Please design the link between a palletizing robot's shoulder and elbow; 400 a year. Datum: shoulder axis, x to the robot's left, z up the arm, y rearward; mm.

- Drive: face at x -160, spigot 280 x 10, 16 M12 on 302 from 11.25°. Peak 12 kN m; swinging adds 7.8 kN m of twist.
- Elbow axis at z 1,075: two taper bearings, 100 outside, 27 wide, inner faces at x ±150; seals 95 x 10 inboard; caps on four M5, 146 circle. The forearm's hub fills x ±100, radius 76, its tail rearward.
- A crank turns beyond x 85, out to radius 240. Its own arm reaches on behind ours, 35° off or more, with a fork from radius 265, x 32 to 143. Its fixed stop, which our arm swings past, stands in front from x 124, out to radius 254.
- Front stop: two 70 buffers at x ±42 meet the arm at z 158, y -165, on a face leaning 9° forward going up.
- Rear stop: a 26 crush cup, 48 long with buffer, M6, comes down at 56° back on a fixed nose, 30 high and centred at x -138, y 238, z -22 with the arm upright.
- Eight leads, a 42 bundle, climb inside, with two clamps.

Drive and elbow lie in different planes, leads run inside, and swinging twists the whole arm. That calls for a closed box, so I cast it in ductile iron round one long core. The core leaves by the open foot and by a 120 x 84 mm window at the top, and the leads use the same two openings.

At the waist the box is 266 x 198 mm with 15 mm walls. The full 12 kN m there gives about 15 MPa, so the section is sized for stiffness.

The foot carries a 360 mm hub, 75 mm deep, on the drive's side only. The other side is cut back to x 52, out to radius 250 there and 260 at the flank, for the crank and its fixed stop, which it passes with about 3 mm to spare. At the top two ears stand 208 mm apart round the forearm's hub, each bored from outside for its bearing and seal.

The front wall leans within 3° of the buffers' faces and meets the whole of both. The left one reaches to x 77, and a wall that ended with the crank's cut at x 52 would leave about a quarter of that buffer meeting nothing. So from z 115 up to the flank of the cut the front wall runs on to x 80, 15 mm thick at its edge, which still leaves the crank 5 mm. A lug on the hub holds the rear crush cup. Bosses on the rear wall take the two clamps.

The part in build123d (millimetres):

```python
"""Lower arm."""

import math
from functools import cache
from typing import NamedTuple
from build123d import *

WAYS = {"+X": (1, 0, 0), "-X": (-1, 0, 0), "+Y": (0, 1, 0), "-Y": (0, -1, 0), "+Z": (0, 0, 1), "-Z": (0, 0, -1)}


def facing(way, x=0, y=0, z=0):
    """The plane through a point that looks along an axis; on upright planes the second coordinate is the height."""
    across = {"+X": "+Y", "-X": "-Y", "+Y": "-X"}.get(way, "+X")
    return Plane((x, y, z), WAYS[across], WAYS[way])


def polar(r, angle):
    return r * math.cos(math.radians(angle)), r * math.sin(math.radians(angle))


def ring(d, count, start=0):
    """Places evenly round a circle."""
    return [polar(d / 2, start + 360 * k / count) for k in range(count)]


def corners(w, h, x=0, y=0):
    return [(x + i * w / 2, y + j * h / 2) for i, j in ((-1, -1), (1, -1), (1, 1), (-1, 1))]


def moved(plane, x=0, y=0, z=0):
    return Plane(plane.from_local_coords((x, y, z)), plane.x_dir, plane.z_dir)


class Seat(NamedTuple):
    """A machined round recess with a flat floor, and a lead-in at its mouth."""
    at: Plane
    d: float
    depth: float
    lead: float = 0


class Groove(NamedTuple):
    """A groove in a bore, from the plane inward."""
    at: Plane
    d: float
    width: float


class Holes(NamedTuple):
    """Drilled holes: "clear", "blind", "tap" (blind), "tap through", "ream" (blind) or "ream through", with a counterbore (d, depth) if they have one."""
    at: Plane
    spots: list
    d: float
    depth: float
    kind: str = "clear"
    cbore: tuple = ()


class Rings(NamedTuple):
    """A bearing or a seal."""
    bore: float
    d: float
    width: float


class Stop(NamedTuple):
    """Where a link meets the nose of a stop block: x, y from the shoulder line, from above (1) or below (-1), and the link's angle then."""
    x: float
    y: float
    side: int
    angle: float


SHOULDER_UP = 720
LOWER_LEN = 1075
LEAN = 43.5
J2_BACK = 55
OVERRUN = 1
LOFT_DRAFT = 2
PITCH = {3: 0.5, 4: 0.7, 5: 0.8, 6: 1, 8: 1.25, 10: 1.5, 12: 1.75, 16: 1.5, 20: 2.5}  # M16 is the fine thread of cable glands
CLEAR = {3: 3.4, 4: 4.5, 5: 5.5, 6: 6.6, 8: 9, 10: 11, 12: 13.5, 16: 17.5, 20: 24}
MARK_D, MARK_DEEP = 4, 2  # zero marks: a dimple on each side of a joint; they line up at the axis' zero
ELBOW_BEARING = Rings(65, 100, 27)
TUBE_SEAL = Rings(75, 95, 10)
BLOCK_X, BLOCK_Z, BLOCK_NOSE_HALF = 202, 698, 15
CUP_D = 26
CUP_LEN = 43
CUP_BUFFER_T = 5
NOSE_X = BLOCK_X - 64
REAR_STOP = Stop(-NOSE_X, 238, 1, -J2_BACK - OVERRUN)
HUB_FACE = 160
REDUCER_SPIGOT_D = 280
HUB_BOLTS = ring(302, 16, 11.25)
LOWER_ROWS = [(-40, 150, -122, 125, 24), (60, 152, -150, 132, 24), (200, 157, -170, 85, 24), (280, 164, -176, 55, 24), (360, 162, -182, 32, 24),
              (480, 142, -188, 13, 24), (580, 133, -187, 11, 24), (700, 146, -169, 19, 24), (830, 177, -136, 44, 24),
              (950, 193, -104, 66, 22), (LOWER_LEN, 196, -80, 80, 20)]  # along, half width, front, rear, corner
LOWER_WALL, LOWER_HUB_R, LOWER_HUB_IN, NOTCH_X, NOTCH_R = 15, 180, 85, 52, 258
EAR_IN, EAR_OUT, EAR_R, CROTCH = 104, 200, 86, 864
CROTCH_WINDOW, WINDOW_W, WINDOW_L, WINDOW_R = facing("+Z", y=-35, z=CROTCH - 60), 120, 84, 35  # the harness leaves by the crotch
ARM_CLAMPS = [facing("-Y", 0, -12, z) for z in (380, 740)]  # bosses for the harness inside the rear wall
ELBOW_BEARING_X = 150
CAP_BOLTS = ring(146, 4, LEAN)


def turned(profile, at=Plane.XY, mode=Mode.ADD):
    """Revolves (radius, height) corners about the plane's axis; a third number rounds that corner."""
    revolve(outline(profile, Plane(at.origin, at.x_dir, -at.y_dir)), Axis(at.origin, at.z_dir), mode=mode)


def outline(points, at=Plane.XY):
    """A sketch through corners; a third number rounds that corner."""
    with BuildSketch(at) as sketch:
        with BuildLine():
            Polyline([p[:2] for p in points], close=True)
        make_face()
        for p in points:
            if len(p) > 2:
                fillet(sketch.vertices().sort_by_distance((*p[:2], 0))[0], p[2])
    return sketch.sketch


def prism(points, at, height, taper=0, mode=Mode.ADD):
    """Extrudes an outline along the plane's axis."""
    face = outline(points, at).face()
    way = at.z_dir * math.copysign(1, height)
    extrude(face if face.normal_at().dot(way) > 0 else -face, abs(height), dir=way, taper=taper, mode=mode)


def block(at, w, h, height, r=0, taper=0, mode=Mode.ADD):
    """A rectangle, with rounded corners if r is given, extruded from the plane."""
    prism([(*p, r) if r else p for p in corners(w, h)], at, height, taper, mode)


def rod(at, d, z0, z1, bore=0, mode=Mode.ADD):
    turned([(bore / 2, z0), (d / 2, z0), (d / 2, z1), (bore / 2, z1)], at, mode)


def eased(rows, count):
    """Rows at even steps, on curves that pass through the given ones without overshoot."""
    rates = [[(v - u) / (b[0] - a[0]) for u, v in zip(a, b)] for a, b in zip(rows, rows[1:])]
    slopes = [rates[0], *([2 * p * q / (p + q) if p * q > 0 else 0 for p, q in zip(a, b)] for a, b in zip(rates, rates[1:])), rates[-1]]
    for i in range(count):
        s = rows[0][0] + (rows[-1][0] - rows[0][0]) * i / (count - 1)
        k = max(j for j in range(len(rates)) if rows[j][0] <= s + 1e-9)
        h = rows[k + 1][0] - rows[k][0]
        t = (s - rows[k][0]) / h
        yield [(1 + 2 * t) * (1 - t) ** 2 * a + t * (1 - t) ** 2 * h * p + t * t * (3 - 2 * t) * b + t * t * (t - 1) * h * q
               for a, b, p, q in zip(rows[k], rows[k + 1], slopes[k], slopes[k + 1])]


def flowing(rows, count, wall=0):
    """Lofts along z through rows (z, half width, front, rear, front and rear corner); front and rear fall away from the parting at x = 0."""
    sections = []
    for z, half, front, rear, *radii in eased(rows, count):
        half, front, rear, r0, r1 = half - wall, front + wall, rear - wall, max(radii[0] - wall, 8), max(radii[-1] - wall, 8)
        fall = half * math.tan(math.radians(LOFT_DRAFT))
        sections.append(outline(both([(0, front), (half, front + fall, r0), (half, rear - fall, r1), (0, rear)]), Plane.XY.offset(z)).face())
    loft(sections)


def both(half):
    """An outline from its right half, which starts and ends on the middle line."""
    return half + [(-p[0], *p[1:]) for p in half[-2:0:-1]]


def drill_point(d):
    return d / 2 / math.tan(math.radians(59))


def drilled_depth(holes):
    """How deep the drill goes with its full diameter."""
    return holes.depth + {"tap": 3 * PITCH.get(holes.d, 0), "ream": 2}.get(holes.kind, 0)


def cut_profile(cut):
    """What a machined feature takes away, as (radius, height) corners."""
    r = cut.d / 2
    if isinstance(cut, Groove):
        return [(0, 0), (r, 0), (r, -cut.width), (0, -cut.width)]
    if isinstance(cut, Seat):
        return [(0, 0), (r + cut.lead, 0), *([(r, -cut.lead)] if cut.lead else []), (r, -cut.depth), (0, -cut.depth)]
    mouth = [(cut.cbore[0] / 2, 0), (cut.cbore[0] / 2, -cut.cbore[1]), (r, -cut.cbore[1])] if cut.cbore else [(r, 0)]
    if cut.kind == "blind":
        return [(0, 0), *mouth, (r, -cut.depth), (0, -cut.depth - drill_point(cut.d))]
    if cut.kind in ("tap", "ream"):
        core, deep = r - (PITCH[cut.d] if cut.kind == "tap" else 0.08) / 2, drilled_depth(cut)
        return [(0, 0), *mouth, (r, -cut.depth), (core, -cut.depth), (core, -deep), (0, -deep - drill_point(2 * core))]
    return [(0, 0), *mouth, (r, -cut.depth), (0, -cut.depth)]


def machine(*cuts):
    """Takes seats, grooves and holes out of the piece that is being built."""
    for cut in cuts:
        with BuildPart() as tool:
            turned(cut_profile(cut))
        add([moved(cut.at, *p).location * tool.part for p in (cut.spots if isinstance(cut, Holes) else [(0, 0)])], mode=Mode.SUBTRACT)


def zero_mark(at):
    return Holes(at, [(0, 0)], MARK_D, MARK_DEEP, "blind")


def cast(skin, cores):
    """A casting: its outer shape less its cores."""
    add(skin)
    for core in cores:
        add(core, mode=Mode.SUBTRACT)


def hub_cuts(face):
    """Where a shoulder reducer's case bolts on: the pilot, whose wall the O-ring seals on, and the threads."""
    return [Seat(face, REDUCER_SPIGOT_D, 12, 1), Holes(face, HUB_BOLTS, 12, 28, "tap")]


def hub_dish(face):
    turned([(0, 0), (REDUCER_SPIGOT_D / 2 - 3, 0), (REDUCER_SPIGOT_D / 2 - 3.5, -9), (REDUCER_SPIGOT_D / 2 - 8, -9.5), (REDUCER_SPIGOT_D / 2 - 9, -17, 3), (0, -24)], face, Mode.SUBTRACT)


def stop_plane(stop, x):
    """The plane across a link in which a stop's lug is drawn, as it stands when its buffer meets the block."""
    return facing("+X", x).rotated((-stop.angle, 0, 0))


def lug_face(stop):
    """The height of the cup's seat in that plane."""
    return BLOCK_Z - SHOULDER_UP + stop.side * (BLOCK_NOSE_HALF + CUP_BUFFER_T + CUP_LEN)


def cup_thread(stop):
    at = stop_plane(stop, stop.x)
    return Holes(Plane(moved(at, stop.y, lug_face(stop)).origin, at.z_dir, at.y_dir * -stop.side), [(0, 0)], 6, 12, "tap")


def notch(grow=0, mode=Mode.SUBTRACT):
    """The lower arm's left side stands back round the crank's hub and its stop."""
    turned([(0, NOTCH_X - grow), (NOTCH_R + grow - 8, NOTCH_X - grow, 30 + grow), (NOTCH_R + grow + 8, 220), (0, 220)], facing("+X"), mode)


def fork_slot(grow=0, mode=Mode.ADD):
    """The gap between the lower arm's ears; it is deeper at the rear, where the tail comes in."""
    half = EAR_IN + grow
    prism([(-half, -grow, 75 + grow), (half, -grow, 75 + grow), (half, 350), (0, 354), (-half, 350)], facing("-Y", z=CROTCH).rotated((-30, 0, 0)).offset(-220), 440, mode=mode)


LOWER_HUB, LOWER_OUTLET = facing("-X", -HUB_FACE), facing("+X", -LOWER_HUB_IN, 0, -100)
LUG = moved(LOWER_HUB.offset(-40).rotated((LEAN, 0, 0)), 168, 22)  # transport lug
EARS = {side: facing(way, side * EAR_OUT, 0, LOWER_LEN) for side, way in ((1, "+X"), (-1, "-X"))}


@cache
def lower_arm_skin():
    with BuildPart() as skin:
        flowing(LOWER_ROWS, 24)
        with BuildPart(mode=Mode.PRIVATE) as gap:
            notch(mode=Mode.ADD)
            prism([(-230, 115), (-140, 115), (-152, 210), (-230, 210)], facing("+X", 40), 40, LOFT_DRAFT, Mode.SUBTRACT)  # here the front wall runs on to x 80, to meet the whole left buffer
        add(gap.part, mode=Mode.SUBTRACT)
        depth = HUB_FACE - LOWER_HUB_IN
        turned([(0, 0), (LOWER_HUB_R - 1, 0), (LOWER_HUB_R + 1, -depth, 14), (0, -depth)], LOWER_HUB)
        prism([(0, -40), (176, 20), (158, 250), (0, 250)], LOWER_HUB.offset(-6), 20 - depth)
        block(LUG, 56, 44, -62, 10)
        seat, tip = lug_face(REAR_STOP), REAR_STOP.y + CUP_D / 2 + 3
        prism([(150, seat), (tip, seat, 3), (tip, seat + 70), (150, seat + 70)], stop_plane(REAR_STOP, 8 - HUB_FACE), 34)  # carries the rear stop's cup
        hub_dish(LOWER_HUB)
        turned([(0, -EAR_OUT), (EAR_R - 2, -EAR_OUT), (EAR_R + 3, 0), (EAR_R - 2, EAR_OUT), (0, EAR_OUT)], facing("+X", z=LOWER_LEN))
    return skin.part


@cache
def lower_arm_cores():
    with BuildPart() as room:
        flowing([(-70, *LOWER_ROWS[0][1:]), *LOWER_ROWS[1:-1], (975, 194, -99, 69, 22)], 22, LOWER_WALL)
        notch(LOWER_WALL)
        rod(LOWER_HUB, 2 * LOWER_HUB_R - 12, 10, -46, mode=Mode.SUBTRACT)
        fork_slot(LOWER_WALL, Mode.SUBTRACT)
        for seat in ARM_CLAMPS:
            turned([(0, 0), (12, 0), (16, -50), (0, -50)], seat, Mode.SUBTRACT)
        block(CROTCH_WINDOW, WINDOW_W, WINDOW_L, 130, WINDOW_R)
        fork_slot()
    return [room.part]


ARM_CLAMP_GRIP = 30
ARM_CLAMP_BOLTS = [Holes(facing("+Y", 0, seat.origin.Y + ARM_CLAMP_GRIP + 14, seat.origin.Z), [(0, 0)], CLEAR[8], ARM_CLAMP_GRIP + 14, cbore=(15, 14)) for seat in ARM_CLAMPS]
LUG_EYE = Holes(Plane(moved(LUG, 28, 0, -31).origin, LUG.z_dir, LUG.x_dir), [(0, 0)], 12, 21, "tap")  # for a DIN 580 eyebolt; a sling goes through the ears
LOWER_ARM_CUTS = [*ARM_CLAMP_BOLTS, LUG_EYE, cup_thread(REAR_STOP), zero_mark(facing("-Y", 10 - HUB_FACE, -LOWER_HUB_R)), Holes(EARS[-1], [(0, -175), (55, -175)], 8, 32, "tap through"),
                  *hub_cuts(LOWER_HUB), Holes(LOWER_OUTLET, [(0, 0)], 10, 11, "tap"), Holes(LOWER_OUTLET, [(0, 0)], 7, 59), *(cut for side, ear in EARS.items() for cut in (
    Seat(ear, ELBOW_BEARING.d, EAR_OUT - ELBOW_BEARING_X, 1), Seat(ear.offset(ELBOW_BEARING_X - EAR_OUT), TUBE_SEAL.d, 14),
    Holes(ear, [(side * x, y) for x, y in CAP_BOLTS], 5, 10, "tap")))]


@cache
def ear_cores():
    with BuildPart() as core:
        turned([(0, 40), (42, 40), (44, EAR_IN - EAR_OUT), (0, EAR_IN - EAR_OUT)])
    return [ear.location * core.part for ear in EARS.values()]


with BuildPart() as arm:
    cast(lower_arm_skin(), lower_arm_cores() + ear_cores())
    machine(*LOWER_ARM_CUTS)

result = arm.part
```
